Two of a rover's wheels run free, each on a stub axle in two ball bearings of 4 x 9 x 4 mm, whose inner rings are 5.6 across. From the inside of the body's wall, the bearings lie 0.2 to 4.2 and 12 to 16 mm inboard. Outboard, a coupler with a 4 mm bore covers the axle from 7.5 to 19, and its set screws press on it at 12. If the rover rides on a ridge, 29.4 N acts on the wheel 29 mm outside the wall's inner face. Ground is dry and dusty, and 4,000 a year are needed.

Bending decides the material. At the outer bearing's face the load has a lever of 29.2 mm, so 859 N mm acts on a 3.97 mm shaft with a modulus of 6.14 mm3: 140 MPa, before any shock. Quenched and tempered 42CrMo4 has ample reserve for shocks.

The axle is turned to a single diameter of 3.97 over its 35 mm. It slips through both bearings, and retaining compound holds it there, so no press fit takes up their play.

A collar between the bearings, 7.8 long, locates it endways. At 5.4 across it touches only the inner rings. A flat, 1.5 from the centre, is milled from 8 to the outer end, for the coupler's set screw. Both ends are chamfered 0.3 to enter the bores.

CAD program (FreeCAD, mm):

```python
"""Idler axle. One diameter, which slips through the bearings' bores; retaining compound keeps their rings from creeping."""

import FreeCAD as App
import Part
from FreeCAD import Vector

SHAFT_D, SHAFT_FLAT, SHAFT_OUT, FLAT_FROM = 3.97, 1.5, 19, 8  # long 4 mm D shaft
BEARING_W = 4
IDLER_SEAT = 16
COLLAR_D, END_FLOAT = 5.4, 0.2
LEAD_IN = 0.3


def turned(*corners):
    """Revolves a profile of (radius, z) about z."""
    points = [Vector(r, 0, z) for r, z in corners]
    profile = Part.Face(Part.makePolygon(points + points[:1]))
    return profile.revolve(Vector(0, 0, 0), Vector(0, 0, 1), 360)


def shaft_flat():
    return Part.makeBox(SHAFT_D, SHAFT_D, SHAFT_OUT, Vector(-SHAFT_D / 2, SHAFT_FLAT, FLAT_FROM))


COLLAR_FROM, COLLAR_TO = BEARING_W - IDLER_SEAT, -BEARING_W - END_FLOAT

shaft, collar = SHAFT_D / 2, COLLAR_D / 2
axle = turned((0, -IDLER_SEAT), (shaft - LEAD_IN, -IDLER_SEAT), (shaft, LEAD_IN - IDLER_SEAT), (shaft, COLLAR_FROM), (collar, COLLAR_FROM), (collar, COLLAR_TO),
              (shaft, COLLAR_TO), (shaft, SHAFT_OUT - LEAD_IN), (shaft - LEAD_IN, SHAFT_OUT), (0, SHAFT_OUT))
axle = axle.cut(shaft_flat())

result = axle
Part.show(result)
```
